Four glass panels roll along a veranda floor on loose metal bars, and this part holds the bars, stays fixed on the floor and leads rain out to the front. Measured from the floor and the rail's centreline, the bars stand at 9.5 and 28.5 mm to each side, with their feet at 14 mm and their tops at 24.5 mm. A bar is 3.8 mm wide at the foot and 4.4 mm at 8.3 mm up. Midway between bars, towing lugs 7 mm wide travel the whole length and come down to 10 mm above the floor. Each wheel brings up to 225 N down and 90 N sideways. The rail fits between posts 3,160 mm apart and may be 90 mm deep. The bars must lift out for cleaning. 5,000 are needed a year.

The lugs fix the cross-section. Three gutters 9.5 mm wide give them 1.25 mm on each side, and a deck at 9.5 mm leaves 0.5 mm below. Beside the gutters stand four ribs, their tops 20 mm above the floor, with grooves that follow the bars' outline with 0.2 mm of play, enough for a 70 µm powder coat.

The rail is 6063, extruded as an open section 79 mm wide. The deck is 2 mm thick, and 3.5 mm in the middle gutter, where five countersunk holes 740 mm apart take the floor screws flush under the lugs.

One notch, 24 mm wide, cuts the three front ribs down to the deck. Water passes 4.5 mm high beneath the bars, and the notch is open at the top, so it can be brushed out. At this length it is milled from above on a profile machining centre, with a cutter of 1 mm corner radius, and the screw holes are drilled and countersunk in the same clamping. Screw ports run along the underside and small flutes along the gutter walls.

CAD program (CadQuery, mm):

```python
"""Bottom rail."""

import cadquery as cq

PANELS = 4
LENGTH = 3160
PITCH, RAIL_W, RAIL_T = 19, 79, 2
TRACKS = [(i - (PANELS - 1) / 2) * PITCH for i in range(PANELS)]
FIXINGS, FIXING_END, FIXING_D, FIXING_SINK = 5, 100, 5, 8.2  # for 4 mm countersunk screws into the building, with heads of 8
FIXING_X = [(LENGTH - 2 * FIXING_END) * (i / (FIXINGS - 1) - 0.5) for i in range(FIXINGS)]
DECK_Z, EDGE_Z, LEG_T, TOE, FIXING_T = 9.5, 6, 1.8, 4, 3.5
RIB_W, RIB_Z, CHANNEL_W, FLUTE_R, FLUTE_Z = 9.5, 20, 2.4, 0.7, 17.5
PORT_D, PORT_WALL, PORT_MOUTH = 3.5, 1.5, 1.8  # screw ports for ST4.2
RAIL_PORT, OUTER_LEG = (31, 5), 28.2
DRAIN_X, DRAIN_W, DRAIN_H, DRAIN_R, DRAIN_END = -430, 24, 11.5, 1, PITCH  # a notch through the three front ribs, down to the deck
RUNNER_R, RUNNER_FOOT, RUNNER_H, RUNNER_Z, RUNNER_PLAY = 2.2, 3.8, 10.5, 14, 0.2  # the foot bridges the drain 4.5 above the deck
UP = (True, False)  # centred across, standing on its point


def symmetric(*half):
    """The corners of an outline, from those of its right half."""
    return [*half, *[(-u, v) for u, v in reversed(half) if u]]


edge, shoulder, under = RAIL_W / 2, TRACKS[-1] + RIB_W / 2, DECK_Z - RAIL_T
port_r = PORT_D / 2 + PORT_WALL
ports = symmetric(RAIL_PORT)

rail = (
    cq.Workplane("YZ", origin=(-LENGTH / 2, 0, 0))
    .polyline(symmetric((shoulder - 0.5, under), (edge - LEG_T, EDGE_Z - 1), (edge - LEG_T, LEG_T), (edge - TOE, LEG_T),
                        (edge - TOE, 0), (edge, 0), (edge, EDGE_Z), (shoulder, DECK_Z)))
    .close()
    .extrude(LENGTH)
    .pushPoints(symmetric((PITCH / 2, 0), (OUTER_LEG, 0)))
    .rect(LEG_T, DECK_Z, centered=UP)
    .extrude(LENGTH)
    # thicker under the fixing screws
    .pushPoints([(0, DECK_Z - FIXING_T)])
    .rect(PITCH, FIXING_T, centered=UP)
    .extrude(LENGTH)
    # screw ports, open at the bottom
    .pushPoints(ports)
    .circle(port_r)
    .extrude(LENGTH)
    .pushPoints(ports)
    .rect(2 * port_r, port_r, centered=UP)
    .extrude(LENGTH)
    .pushPoints(ports)
    .circle(PORT_D / 2)
    .cutBlind(LENGTH)
    .pushPoints([(y, z - 2 * port_r) for y, z in ports])
    .rect(PORT_MOUTH, 2 * port_r, centered=UP)
    .cutBlind(LENGTH)
    # ribs, with a channel in each
    .pushPoints([(y, DECK_Z) for y in TRACKS])
    .rect(RIB_W, RIB_Z - DECK_Z, centered=UP)
    .extrude(LENGTH)
    .pushPoints([(y, DECK_Z) for y in TRACKS])
    .rect(CHANNEL_W, RUNNER_Z - DECK_Z, centered=UP)
    .cutBlind(LENGTH)
    .edges("|X")
    .edges("<Z or >Z")
    .fillet(0.5)
    # flutes in the sides of the gutters
    .pushPoints([(y + side * (PITCH - RIB_W) / 2, FLUTE_Z) for y in (-PITCH, 0, PITCH) for side in (-1, 1)])
    .circle(FLUTE_R)
    .cutBlind(LENGTH)
)

# grooves for the runners, open at the top of the ribs
groove = (
    cq.Workplane("YZ", origin=(-LENGTH / 2, 0, RUNNER_Z + RUNNER_PLAY))
    .polyline(symmetric((RUNNER_FOOT / 2, 0), (RUNNER_R, RUNNER_H - RUNNER_R)))
    .close()
    .offset2D(RUNNER_PLAY, "intersection")
    .extrude(LENGTH)
)
for y in TRACKS:
    rail = rail.cut(groove.translate((0, y, 0)))

# from the last gutter to the front
drain = (
    cq.Workplane("XZ", origin=(DRAIN_X, DRAIN_END, DECK_Z))
    .rect(DRAIN_W, DRAIN_H, centered=UP)
    .extrude(RAIL_W)
    .edges("|Y")
    .fillet(DRAIN_R)
)

result = (
    rail.cut(drain)
    .copyWorkplane(cq.Workplane("XY", origin=(0, 0, DECK_Z)))
    .pushPoints([(x, 0) for x in FIXING_X])
    .cskHole(FIXING_D, FIXING_SINK, 90, depth=FIXING_T)
)
```
